In the hopper of a sandblast cabinet, a suction pipe of 14 mm outside diameter draws grit from the bottom of the heap. It only flows if air can get down to the pipe's buried mouth, and this part leads it there. It lies along the sloping hopper wall. Lengths count from its lower end: the heap reaches up to about 210 mm, the pipe is straight up to 282 mm, and a bridge fixed to the wall crosses at 200 mm, 21 mm wide and 21 mm high inside, with an M5 clamping screw pointing at the wall. That one screw has to hold both this part and the pipe, which the user slides to set the mix. Air needs a way of at least 80 mm². 3,000 a year.

Steel tube, 20 mm outside with a 1 mm wall, is a stock size that does nearly the whole job. Its 18 mm bore round the 14 mm pipe leaves 100.5 mm² for air. The clamping screw crosses the 4 mm gap over the pipe and takes 5 x 4 = 20 mm² of that, so 80.5 mm² is left at the narrowest place, just over the 80 needed. The tube's outside passes the 21 mm bridge with 1 mm to spare.

It is sawn to 270 mm. That puts the open top 60 mm above a full heap, so the heap does not run in from above, and stops 12 mm short of the end of the pipe's straight part, so the pipe can also be pushed further down. Some of the grit that falls back during blasting does drop into the open top; it slides down to the pipe's mouth and is drawn off with the rest. New grit should be poured in away from the top, so that it does not fill the sleeve.

The only other work is one 5.5 mm hole, 200 mm up, through the wall on the screw's side. The M5 screw goes through it and presses on the pipe, the pipe presses on the sleeve's far side, and that side presses on the hopper: one screw clamps all of it. It is then zinc plated.

The part in build123d (millimetres):

```python
"""Pickup sleeve. Leads air down to the mouth of the pipe that slides in it; the strap's screw passes through its wall and clamps both."""

from build123d import *

SLEEVE_D = 20
SLEEVE_L = 270
PIPE_WALL = 1
STRAP_AT = 200


def box(x0, x1, y0, y1):
    return [(x0, y0), (x1, y0), (x1, y1), (x0, y1)]


def holes(places, d, frame=Pos(), reach=8):
    """Holes at places of the product, in a piece that stands at `frame`."""
    with Locations(*[frame.inverse() * p for p in places]):
        Cylinder(d / 2, 2 * reach, mode=Mode.SUBTRACT)


def turn(profile, about=Pos(), mode=Mode.ADD):
    """Revolves (radius, height) points about the z axis of a place."""
    with BuildSketch(Plane(about * Rot(X=90))) as section:
        Polygon(*profile, align=None)
    revolve(section.sketch, about.z_axis, mode=mode)


def ring(outer, inner, length):
    with BuildPart() as piece:
        turn(box(inner / 2, outer / 2, 0, length))
    return piece.part


SLEEVE_HOLE = Location((0, -SLEEVE_D / 2, STRAP_AT), (90, 0, 0))

with BuildPart() as sleeve:
    add(ring(SLEEVE_D, SLEEVE_D - 2 * PIPE_WALL, SLEEVE_L))
    holes([SLEEVE_HOLE], 5.5, reach=4)

result = sleeve.part
```
